Design the foot's half of an ankle brace hinge. One stands on each side of the foot, and one design should serve both. Four are needed a year.

Heights are from the ankle axis, widths from the middle of the leg.
- The calf's half is a 4 mm steel plate between 48 and 52 mm out, with a 10 mm head radius and a bush 4.3 mm long. Its stop teeth need a flat 10.5 mm below the axis, reaching 9.5 mm to each side.
- A 6.34 mm pin on the axis must turn with this part.
- The foot shell has a groove, 12 mm wide at 69 mm below the axis and opening upward by 1.5° a side. Its floor is 46.5 mm out at 14.5 mm below the axis and leans inward by 1.5° going down. The groove runs from the shell's edge, 15 mm below the axis, down to 69 mm. It has holes for M4 at 48 and 61 mm below.
- A bracket starts 56 mm out; leave 1 mm for a clip.
- The ankle bone with its 3 mm pad, which is 22 mm across and centred on the axis, reaches 42.8 mm out.
- Load: 700 N on the pin, 18 N m on the stops. Sweat.

Space between bone and bracket is short, so the fork is milled from 7075, which still needs anodising against sweat.

The slot is 4.4 mm wide, which leaves the plate 0.2 mm a side. The outer cheek gets 2.2 mm, which ends 1.6 mm short of the bracket. The inner cheek is 5 mm, thick enough for an M3 set screw into the pin. That hole is tapped from both edges, so one fork fits left and right.

At the head the inner face steps back 3 mm from the strap, and the bone pad lies there.

Below the head, the strap follows the groove with 0.3 mm a side, so the groove's walls take the hinge's moment and the two M4 screws mainly hold it in. The strap narrows from 14.3 to 11.5 mm and thins from 6.7 to 5.3 mm. If the whole 18 N m reached the upper screw hole, the stress there would be 18,000 / 147 = 122 MPa, about a quarter of yield.

The part in CadQuery (millimetres):

```python
"""Hinge fork, drawn from the ankle axis: y up, z outward from the head's inner face, which lies 42.8 mm from the middle of the leg.

ANKLE_Z and RIB_FOOT are heights from the floor. The rib is the part of the foot shell that forms the groove.
"""

import math
import cadquery as cq

ANKLE_Z = 126
FOOT_WALL = 4
SEAT_DRAFT = 1.5
LEAD_IN = 0.3
RIB_W = 20
RIB_FOOT = ANKLE_Z - 73
SEAT = 52
FOOT_SEAT = 46.5
TONGUE_T = 4
HEAD_R = 10
SLOT_FLOOR = 10.5
SLOT_PLAY = 0.2
CHEEK_IN, CHEEK_OUT, FORK_CHIN = 5, 2.2, 14.5
FORK_PLAY, FORK_END, FORK_SCREWS = 0.3, 68, (48, 61)
JOGGLE = 3
JOGGLE_AT = 11.5
SLOT_W = TONGUE_T + 2 * SLOT_PLAY
FORK_H = CHEEK_IN + SLOT_W + CHEEK_OUT
FORK_IN = SEAT - TONGUE_T - SLOT_PLAY - CHEEK_IN
PIVOT = 6.35
SEAT_LEAN = math.tan(math.radians(SEAT_DRAFT))

FORK_SEAT = cq.Plane(cq.Location((0, -FORK_CHIN, FOOT_SEAT - FORK_IN), (SEAT_DRAFT, 0, 0)))  # on the fork: its strap tapers with the rib's draft
FORK_HOLES = [(0, FORK_CHIN - y) for y in FORK_SCREWS]


def fork_outline():
    """The strap fills the foot shell's rib, whose sides take the hinge's moment."""
    half = lambda y: RIB_W / 2 - FOOT_WALL - FORK_PLAY + SEAT_LEAN * (ANKLE_Z - y - RIB_FOOT - FOOT_WALL)
    side = [(half(FORK_END), -FORK_END, 5), (half(FORK_CHIN), -FORK_CHIN, 3), (HEAD_R, -SLOT_FLOOR - 1, 1), (HEAD_R, HEAD_R, HEAD_R - 0.5)]
    return side + [(-x, y, r) for x, y, r in side[::-1]]


corners = fork_outline()
fork = (
    cq.Workplane("XY", origin=(0, 0, -JOGGLE))
    .polyline([(x, y) for x, y, r in corners])
    .close()
    .extrude(FORK_H + JOGGLE)
)
for x, y, r in corners:
    middle = (x, y, (FORK_H - JOGGLE) / 2)
    fork = fork.edges("|Z").edges(cq.selectors.NearestToPointSelector(middle)).fillet(r)

joggle = cq.Workplane("XY", origin=(0, -JOGGLE_AT, -JOGGLE)).box(
    3 * HEAD_R, 3 * HEAD_R, JOGGLE, centered=(True, False, False)
)

high, end = FOOT_SEAT - FORK_IN, -FORK_END - 1
above_strap = (
    cq.Workplane("YZ")
    .polyline([(-FORK_CHIN, FORK_H + 1), (-FORK_CHIN, high), (end, high + SEAT_LEAN * (end + FORK_CHIN)), (end, FORK_H + 1)])
    .close()
    .extrude(HEAD_R + 1, both=True)
)

slot = cq.Workplane("XY", origin=(0, -SLOT_FLOOR, CHEEK_IN)).box(
    3 * HEAD_R, 3 * HEAD_R, SLOT_W, centered=(True, False, False)
)

fork = fork.cut(joggle).cut(above_strap).cut(slot)
fork = fork.faces(">Z").workplane(origin=(0, 0, 0)).cskHole(PIVOT, PIVOT + 2 * LEAD_IN, 90)

screws = cq.Workplane(FORK_SEAT).pushPoints(FORK_HOLES).circle(2).extrude(2 * HEAD_R, both=True)

# on the fork: each side of the leg uses the rear one
pin_locks = cq.Workplane("YZ", origin=(0, 0, CHEEK_IN / 2)).circle(1.5).extrude(HEAD_R, both=True)

result = fork.cut(screws).cut(pin_locks)
```
